Background: the middle fingertip of a robot hand has a hard white nylon body. It needs a gripping surface that can pick up small objects, and it is the first thing to touch whatever the hand runs into.

Measured from the finger's outer joint (z toward the tip, y toward the back), the finished fingertip has these sections:
- z 8: 12.4 mm wide, y −2.7 to 9.3
- z 27: 11.6 mm wide, y −1.1 to 8.7
- z 36: 11.6 mm wide, y −2.7 to 7.2
- z 44: 10.4 mm wide, y −2.6 to 5.2, then a round end at z 49

The body may be sunk up to 2 mm below this form. With the finger folded, the next segment comes up to about z 5 in front of the palm side. The pad presses with up to 16 N around z 42, and objects drag across it. 1,000 a year.

Small objects are pinched with the pad and sometimes with the very end, so the grip covers both. Moulded in TPU over the nylon body, it runs up the palm side from about z 8, above where the folded finger closes, and round the flanks to about y 4. Above z 32 it goes right over the back, so the fingertip wears it like a hood. An object dragged toward the joint then pulls against a closed end, where a flat pad would have an edge to peel. One pulled out past the tip draws the hood off the body, and there only the bond holds. With friction as high as the 16 N press, the soft skin passes the pull to the nylon close under the object: over a contact of 5 × 10 mm, that is about 0.3 N/mm². An object that catches the edge near z 8 can also peel it from there, so the TPU must be a grade made to bond to this nylon.

It is 1.3 mm thick all over. That gives a little under 16 N, and stays well inside the 2 mm by which the body may be sunk. The outside keeps the fingertip's finished form, so the joint line is flush with the bare nylon. The lower back is left hard, because nothing is held there.

The model, in CadQuery:

```python
"""Long tip cap."""

import math
import cadquery as cq

DRAFT = 1
CAP_T = 1.3


def between(rows, z):
    """The row at z, on curves that pass through the given rows and never overshoot them."""
    rates = [[(v - u) / (b[0] - a[0]) for u, v in zip(a, b)] for a, b in zip(rows, rows[1:])]
    slopes = [rates[0], *([2 * p * q / (p + q) if p * q > 0 else 0 for p, q in zip(a, b)] for a, b in zip(rates, rates[1:])), rates[-1]]
    k = min(max(sum(r[0] <= z for r in rows) - 1, 0), len(rows) - 2)
    h = rows[k + 1][0] - rows[k][0]
    t = (z - rows[k][0]) / h
    return [(1 + 2 * t) * (1 - t) ** 2 * a + t * (1 - t) ** 2 * h * p + t * t * (3 - 2 * t) * b + t * t * (t - 1) * h * q
            for a, b, p, q in zip(rows[k], rows[k + 1], slopes[k], slopes[k + 1])]


def steps(z0, z1, count):
    return [z0 + (z1 - z0) * k / (count - 1) for k in range(count)]


def arch(x0, x1, rise, fullness, count):
    """Evenly spaced points of half a superellipse from x1 over to x0; its flanks lean in for draft."""
    lean = 1.5 * math.tan(math.radians(DRAFT)) * rise
    turns = [(math.cos(t), abs(math.sin(t)) ** (2 / fullness) if 0 < k < 400 else 0) for k, t in enumerate(steps(0, math.pi, 401))]
    fine = [((x0 + x1) / 2 + ((x1 - x0) / 2 - lean * s) * math.copysign(abs(c) ** (2 / fullness), c), rise * s) for c, s in turns]
    run = [0]
    for a, b in zip(fine, fine[1:]):
        run.append(run[-1] + math.dist(a, b))
    spots = [(min(sum(r <= s for r in run) - 1, 399), s) for s in steps(0, run[-1], count + 1)]
    return [tuple(u + (v - u) * (s - run[i]) / (run[i + 1] - run[i]) for u, v in zip(fine[i], fine[i + 1])) for i, s in spots]


def closed(points, start):
    points = points[start:] + points[:start]
    spline = cq.Edge.makeSpline([cq.Vector(*p) for p in points], periodic=True, parameters=list(range(len(points) + 1)))
    return cq.Wire.assembleEdges([spline])


def digit_skin(rows, under, tip):
    """The smooth body of a finger segment, or what lies a given depth under it; it ends at tip in a dome."""
    rows = [between(rows, z) for z in steps(rows[0][0], rows[-1][0], round((rows[-1][0] - rows[0][0]) / 2.5))]
    rows = [(z, w - under, y0 + under, y1 - under, n) for z, w, y0, y1, n in rows]
    (z, w, y0, y1, n), last = rows[-1], rows[-2]
    for a in map(math.radians, (22, 42, 58, 71, 80, 86)):
        rise = (tip - under - z) * math.sin(a)
        across, y, half = (now + (now - was) * rise / (z - last[0]) for now, was in ((w, last[1]), ((y0 + y1) / 2, (last[2] + last[3]) / 2), ((y1 - y0) / 2, (last[3] - last[2]) / 2)))
        f = math.cos(a) ** 0.72
        rows.append((z + rise, across * f, y - half * f, y + half * f, 2 + (n - 2) * f))
    wires = []
    for z, w, y0, y1, n in rows:
        half = arch(-w, w, (y1 - y0) / 2, n, 10)[:-1]
        wires.append(closed([(s * x, (y0 + y1) / 2 + s * y, z) for s in (1, -1) for x, y in half], 14))
    return cq.Workplane(obj=cq.Solid.makeLoft(wires))


def tip_skin(length, under=0.0):
    rows = [(1, 6.5, -3.6, 9.4, 3.4), (8, 6.2, -2.7, 9.3, 3), (length - 22, 5.8, -1.1, 8.7, 2.7), (length - 13, 5.8, -2.7, 7.2, 2.6), (length - 5, 5.2, -2.6, 5.2, 2.5)]
    return digit_skin(rows, under, length)


def cap_zone(length):
    """A side outline that widens from the middle plane to both sides, less what lies under the cap."""
    edge = length - 17.5
    outline = (
        cq.Sketch()
        .polygon([(-8, 7.6), (3.2, 8.4), (4.2, edge - 3.5), (6.5, edge), (14, edge + 0.5), (14, 60), (-8, 60), (-8, 7.6)])
        .vertices(cq.selectors.NearestToPointSelector((3.2, 8.4, 0)))
        .fillet(3)
        .reset()
        .vertices(cq.selectors.BoxSelector((4, edge - 4, -1), (7, edge + 0.2, 1)))
        .fillet(2)
        .reset()
    )
    return (
        cq.Workplane("YZ")
        .placeSketch(outline)
        .extrude(9, taper=-DRAFT)
        .mirror("YZ", union=True)
        .cut(tip_skin(length, CAP_T))
    )


length = 49

result = tip_skin(length).intersect(cap_zone(length))
```
